- Frame and cylinder of a turning two-jaw air gripper. Datum: centre of the hub's front face; z forward, x along the jaws, y up.
- Hub: M4 screws at (±17.5, 0), 3 mm dowel at (17.5, 7). Air elbows 10.4 mm wide stand at (±5.5, 20.5).
- Piston: 25 mm, 9 long, 9.5 stroke, ending at z 25. A 26 mm cap plugs the rear to z 3.7.
- Rod: 8 mm, in a 14 × 8 bush with a 1.5 mm O-ring; its 14 mm head moves between z 36.7 and 56.8.
- Levers: 6 mm thick, on 6 × 22 pins at (±17, z 46.5), in flanged bushes 8 mm outside.
- Jaws: 10 mm thick, backs at z 58.4, between two gibs 70 mm long seated at z 62, with M2 screws at y ±9.
- Jaw guide: rollers in four angled cages run between jaws and gibs; the cages reach back to z 60.2 and out to y ±6.7. Two 2.5 mm dowels at (±17.5, 9) place the upper gib; the heads of four M3 screws below, at x ±11.8 and ±23.3, z 59.9, push the lower one in.
- Switch: two M2 screws on top, at x 3 and 26, z 56.5.
- Two M5 flow controls below, at z 5 and 23.5.
- Load: 8 bar; 96 N at each finger, 55 mm ahead of the gibs' seat. Keep it light.
- 40 a year.

One block of 7075 serves as cylinder, lever housing and seat for the jaw guide, so their alignment comes from the milling machine. Hard anodising gives the piston's seal a wearing surface without a liner.

The elbows leave 15.3 mm above the axis, so the neck is 30 mm thick. That leaves 2.5 mm beside the bore and 2 mm at the 26 mm mouth. At 8 bar the hoop stress is 0.8 × 13 / 2 = 5.2 MPa. An M5 thread finds no depth in such a wall, so both ports sit 12 mm off centre, where the metal is thicker. The wide mouth takes in the whole rear port and ends in a ramp; the piston's seal goes in without meeting the port's edge.

The head is 70 mm wide, to carry the gibs, and 25 thick. A 6.4 mm slot takes the levers and a 14.5 mm well the rod's head. The pivot bores are reamed in line through both walls, with sunk seats for the flanges.

The model, in CadQuery:

```python
"""Gripper body. The hub's front face is at z = 2 here, so every z is 2 more than in the brief."""

import math
import cadquery as cq

PITCH = {2: 0.4, 3: 0.5, 4: 0.7, 5: 0.8}
LEAD_IN = 0.5
DOWEL_PRESS = 0.02  # a dowel's tight hole is reamed under size
DOWEL_ROOM = 0.5  # its loose hole is so much deeper
HUB_FACE = 2
PORT_THREAD = 4.8
PORT_HOLE = 2.4
SLIDING_GLAND = 1.3
GROOVE_W = 2
SEAL_RAMP = 1.4  # a seal climbs 0.5 in this length, at 20 degrees
HEAD_W, HEAD_T, NECK_W, NECK_T = 70, 25, 46, 30
NECK_END, SHOULDER_Z, BODY_FRONT, NECK_RADIUS = 30.5, 41, 64, 5.5
RAMP_RUN = (NECK_T - HEAD_T) / 2 / math.tan(math.radians(30))
BEVEL_FOOT, BEVEL_X, BEVEL_TURN, BEVEL_ANGLE, BEVEL_RADIUS = 6, 24, 32, 30, 4
BEVEL_Z = 30
BORE_D, BORE_END = 25, 27  # fine bored and hard anodised
MOUTH_D, MOUTH_END, MOUTH_LEAD = 26, 8.2, 0.8  # wider as far as the rear port, so that the piston's seal passes clear of its edge
ROD_D, ROD_BUSH_D, ROD_BUSH_L, ROD_HOLE = 8, 14, 8, 8.3
WELL_D, WELL_FLOOR = 14.5, 38.2
ROOT_RELIEF = 0.4  # the rod's hole is countersunk for the root under the rod's head, so that the pads end the closing stroke
LEVER_SLOT_L, LEVER_SLOT_W, LEVER_SLOT_FLOOR = 61, 6.4, 40
JAW_SLOT_W, JAW_SLOT_FLOOR = 10.4, 60
CAGE_WAY_X, CAGE_WAY_Y, CAGE_WAY_W, CAGE_WAY_FLOOR = 7.6, 6, 2, 61.9  # room for the cages' rear legs; its inner end stops a cage that has crept
PIVOT_X = 17
PIVOT_Z = 48.5
PIVOT_L = 22
BUSH_D = 8
BUSH_FLANGE_T = 1.5
BUSH_SINK_D = 10.2
BUSH_SINK = (HEAD_T - PIVOT_L) / 2 + BUSH_FLANGE_T  # the pin is pressed flush with both flanges, between a flat punch and an anvil
PORT_X, PORT_Z, PORT_DEPTH = -12, (7, 25.5), 12
MOUNT_X, MOUNT_THREAD, MOUNT_DOWEL = 17.5, 8.5, (17.5, 7)
SWITCH_HOLES, SWITCH_THREAD = [(3, 58.5), (26, 58.5)], 3
PRELOAD_X, PRELOAD_Z, PRELOAD_THREAD = (-23.3, -11.8, 11.8, 23.3), 61.9, 4.8
GIB_SCREW_Y = 9
GIB_THREAD = 4.6
GIB_SCREW_X, GIB_MIDDLE_X, GIB_DOWEL = (-29, -6, 6, 29), (-17.5, 17.5), 2.5
SMALL_DOWEL_DEPTH = 4
FRONT = (0, 0, 1)
REAR = (0, 0, -1)
UP = (0, 1, 0)
DOWN = (0, -1, 0)


def at_z(points, z):
    return [(x, y, z) for x, y in points]


def at_y(points, y):
    return [(x, y, z) for x, z in points]


MOUNT_SCREWS = [(MOUNT_X, 0), (-MOUNT_X, 0)]
PIVOTS = [(PIVOT_X, PIVOT_Z), (-PIVOT_X, PIVOT_Z)]
GRIPPER_PORTS = [(PORT_X, -NECK_T / 2, z) for z in PORT_Z]
PRELOAD_SCREWS = [(x, -HEAD_T / 2, PRELOAD_Z) for x in PRELOAD_X]
GIB_DOWELS = [(x, GIB_SCREW_Y) for x in GIB_MIDDLE_X]
GIB_SCREWS = [(x, GIB_SCREW_Y) for x in GIB_SCREW_X] + [(x, -GIB_SCREW_Y) for x in sorted(GIB_SCREW_X + GIB_MIDDLE_X)]


def tap_drill(d):
    return round(d - PITCH[d], 2)


def drill_depth(d, thread):
    return thread + 1.5 * PITCH[d] + 0.05


def holes(body, points, way, d, depth):
    """Plain holes, sunk into a face that looks along way."""
    for point in points:
        body = body.cut(cq.Workplane(obj=cq.Solid.makeCylinder(d / 2, depth, cq.Vector(*point), cq.Vector(*way) * -1)))
    return body


def countersinks(body, points, way, d, size=LEAD_IN):
    for point in points:
        body = body.cut(cq.Workplane(obj=cq.Solid.makeCone(d / 2 + size, d / 2, size, cq.Vector(*point), cq.Vector(*way) * -1)))
    return body


def tapped_holes(body, points, way, d, thread):
    body = holes(body, points, way, d, thread)
    return holes(body, points, way, tap_drill(d), drill_depth(d, thread))


def ream_depth(depth, press):
    return depth if press else depth + DOWEL_ROOM


def dowel_holes(body, points, way, d, depth, press=0):
    """Reamed for a dowel that goes in by depth, with a lead-in; the drill goes a little deeper."""
    depth = ream_depth(depth, press)
    body = holes(body, points, way, d - press, depth)
    body = holes(body, points, way, d - 0.2, depth + 0.6)
    return countersinks(body, points, way, d - press, 0.3)


def bevel_section(y):
    """What the neck's bevel takes away at height y; it runs out along the shoulder."""
    inset = (y - BEVEL_FOOT) * math.tan(math.radians(BEVEL_ANGLE))
    x, z = BEVEL_X - inset, BEVEL_Z + inset * math.tan(math.radians(45 - BEVEL_TURN / 2))
    far = HEAD_W / 2 + 5
    turn = math.radians(BEVEL_TURN)
    # The rounded corner starts and ends this far from the sharp one
    trim = (BEVEL_RADIUS + inset) * math.tan(math.radians(45 - BEVEL_TURN / 2))
    return (
        cq.Workplane("XZ", origin=(0, y, 0))
        .moveTo(x, -3)
        .lineTo(x, z - trim)
        .tangentArcPoint((x + trim * math.cos(turn), z + trim * math.sin(turn)), relative=False)
        .lineTo(far, z + (far - x) * math.tan(turn))
        .lineTo(far, -3)
        .close()
        .val()
    )


ROD_GLAND_D = ROD_D + 2 * SLIDING_GLAND
# (diameter, z) corners
CYLINDER_SECTION = [(0, HUB_FACE), (MOUTH_D + 2 * MOUTH_LEAD * math.tan(math.radians(30)), HUB_FACE), (MOUTH_D, HUB_FACE + MOUTH_LEAD), (MOUTH_D, MOUTH_END),
                    (BORE_D, MOUTH_END + SEAL_RAMP), (BORE_D, BORE_END), (0, BORE_END)]

outline = [(NECK_W / 2, HUB_FACE), (NECK_W / 2, NECK_END), (HEAD_W / 2, SHOULDER_Z), (HEAD_W / 2, BODY_FRONT)]
side = [(NECK_T / 2, HUB_FACE), (NECK_T / 2, NECK_END), (HEAD_T / 2, NECK_END + RAMP_RUN), (HEAD_T / 2, BODY_FRONT)]

bevels = (
    cq.Workplane(obj=cq.Solid.makeLoft([bevel_section(BEVEL_FOOT), bevel_section(NECK_T / 2 + 1)], True))
    .mirror("YZ", union=True)
    .mirror("XZ", union=True)
)
body = (
    cq.Workplane("XZ")
    .polyline(outline + [(-x, z) for x, z in reversed(outline)])
    .close()
    .extrude(NECK_T / 2, both=True)
    .edges(cq.selectors.BoxSelector((-NECK_W / 2 - 1, -1, NECK_END - 1), (NECK_W / 2 + 1, 1, NECK_END + 1)))
    .fillet(NECK_RADIUS)
    .intersect(
        cq.Workplane("YZ")
        .polyline(side + [(-y, z) for y, z in reversed(side)])
        .close()
        .extrude(HEAD_W, both=True)
    )
    .cut(bevels)
)

# Cylinder, rod bush and rod seal
body = body.cut(
    cq.Workplane("XZ")
    .polyline([(d / 2, z) for d, z in CYLINDER_SECTION])
    .close()
    .revolve(360, (0, 0, 0), (0, 1, 0))
)
body = holes(body, [(0, 0, BORE_END)], REAR, ROD_BUSH_D, ROD_BUSH_L)
body = holes(body, [(0, 0, BORE_END)], REAR, ROD_GLAND_D, ROD_BUSH_L + GROOVE_W)
body = holes(body, [(0, 0, BORE_END)], REAR, ROD_HOLE, WELL_FLOOR - BORE_END)
body = tapped_holes(body, GRIPPER_PORTS, DOWN, 5, PORT_THREAD)  # M5 air ports
body = holes(body, GRIPPER_PORTS, DOWN, PORT_HOLE, PORT_DEPTH)
body = tapped_holes(body, at_z(MOUNT_SCREWS, HUB_FACE), REAR, 4, MOUNT_THREAD)
body = dowel_holes(body, at_z([MOUNT_DOWEL], HUB_FACE), REAR, 3, SMALL_DOWEL_DEPTH)

# Room for the rod's head, the levers, the jaws and the cages
body = holes(body, [(0, 0, BODY_FRONT)], FRONT, WELL_D, BODY_FRONT - WELL_FLOOR)
body = countersinks(body, [(0, 0, WELL_FLOOR)], FRONT, ROD_HOLE, ROOT_RELIEF)
body = body.cut(
    cq.Workplane("XY", origin=(0, 0, LEVER_SLOT_FLOOR))
    .slot2D(LEVER_SLOT_L, LEVER_SLOT_W)
    .extrude(BODY_FRONT - LEVER_SLOT_FLOOR)
)
body = body.cut(
    cq.Workplane("XY", origin=(0, 0, JAW_SLOT_FLOOR))
    .rect(HEAD_W, JAW_SLOT_W)
    .extrude(BODY_FRONT - JAW_SLOT_FLOOR)
)
body = body.cut(
    cq.Workplane("XY", origin=(0, 0, CAGE_WAY_FLOOR))
    .rarray(2 * CAGE_WAY_X + HEAD_W / 2, 2 * CAGE_WAY_Y, 2, 2)
    .slot2D(HEAD_W / 2, CAGE_WAY_W)
    .extrude(BODY_FRONT - CAGE_WAY_FLOOR)
)

# The pivots' bores, with a seat for each bush's flange
body = holes(body, at_y(PIVOTS, HEAD_T / 2), UP, BUSH_D, HEAD_T)
for sign, way in ((1, UP), (-1, DOWN)):
    body = holes(body, at_y(PIVOTS, sign * HEAD_T / 2), way, BUSH_SINK_D, BUSH_SINK)
    body = countersinks(body, at_y(PIVOTS, sign * (HEAD_T / 2 - BUSH_SINK)), way, BUSH_D, 0.3)
body = tapped_holes(body, at_z(GIB_SCREWS, BODY_FRONT), FRONT, 2, GIB_THREAD)
body = dowel_holes(body, at_z(GIB_DOWELS, BODY_FRONT), FRONT, GIB_DOWEL, SMALL_DOWEL_DEPTH, DOWEL_PRESS)
body = holes(body, PRELOAD_SCREWS, DOWN, 3, PRELOAD_THREAD)
body = holes(body, PRELOAD_SCREWS, DOWN, tap_drill(3), (HEAD_T - JAW_SLOT_W) / 2)
body = tapped_holes(body, at_y(SWITCH_HOLES, HEAD_T / 2), UP, 2, SWITCH_THREAD)

result = body
```
